This keeps a model vehicle's small side door shut. It sits on the inner end of the handle's spindle and turns with it.

Datum: spindle axis, and the outer face of the cab wall, counted inward.
- Spindle: 1.5 mm wire, glued to your part, ending 4.9 mm in. The lever outside is 13.5 mm long.
- Door: its inner face lies 0.1 mm outside the wall. An O-ring on the spindle, 1 mm cord, brakes the handle against it and should be squeezed by about a fifth.
- Wall: 1.5 mm thick. Its edge is 6 mm from the spindle, and has a notch 2.2 mm deep and 1.6 mm high, level with the spindle.

With the handle hanging down, the door must stay shut over bumps, and the driver should feel a click. About 3 N at the lever should release it. Twenty a year, in a dry cab, without moulds.

A click in this little room has to come from the part's own spring, so I want a material that bends and recovers. Sintered PA12 does, and needs no mould.

The tongue is 8.5 mm long, 3.8 mm wide and 0.85 mm thick, and reaches 2.5 mm behind the wall. On it, 7.2 mm from the spindle, stands a pip 0.45 mm high that drops into the notch. To leave, it bends the tongue by 0.45 mm over a free length of 5.2 mm. That strains the nylon by 2.1 % and takes about 3.1 N. With the pip's sides at 45 degrees, the lever needs 3.1 x 7.2 / 13.5 = 1.65 N before friction. Nylon rubs on the wall with a coefficient of about 0.3, which on this slope multiplies the force by 1.3 / 0.7, to about 3 N, as asked. Stiffness grows with the cube of the thickness, so a tongue 1 mm thick would be 1.63 times as stiff and need 5 N at the lever, 2 N too much. So thin a printed tongue has to be tested for wear.

The tongue's edges are bevelled where they meet the wall. A 4 mm hub, bored 1.6 mm, runs from 0.7 mm in to the spindle's end. It leaves 0.8 mm for the 1 mm O-ring, which is the squeeze asked for.

CAD program (build123d, mm):

```python
"""Latch. While the handle hangs down, its springy tongue lies behind the jamb with a pip in the notch; about 3 N on the handle lift it out. Its hub squeezes the O-ring"""

from build123d import *

UP = (Align.CENTER, Align.CENTER, Align.MIN)
DOWN = (Align.CENTER, Align.CENTER, Align.MAX)
GLUE = 0.1  # play of a glued seat
CAB_T = 1.5
DOOR_GAP = 0.1
HANDLE_D = 1.5
HANDLE_IN = 6.5
RING_GAP = 0.8
TONGUE = (8.5, 3.8, 0.85)  # 1 thick, it would need 5 N at the lever
PIP_AT = 7.2
PIP = (1.5, 0.6, 0.45)

(long, wide, thick), (foot, tip, high) = TONGUE, PIP
half, face, front, back = wide / 2, CAB_T, RING_GAP - DOOR_GAP, HANDLE_IN - CAB_T - DOOR_GAP
with BuildPart() as latch:
    with BuildSketch(Plane.YZ):  # its edges lead in
        Polygon((0.7 - half, face), (half - 0.7, face), (half, face + 0.3), (half, face + thick), (-half, face + thick), (-half, face + 0.3), align=None)
    extrude(amount=long)
    with Locations((PIP_AT, 0, face)):
        Cone(tip / 2, foot / 2, high, align=DOWN)
    with Locations((0, 0, front)):
        Cylinder(half + 0.1, back - front, align=UP)
    Cylinder((HANDLE_D + GLUE) / 2, back, align=UP, mode=Mode.SUBTRACT)

result = latch.part
```
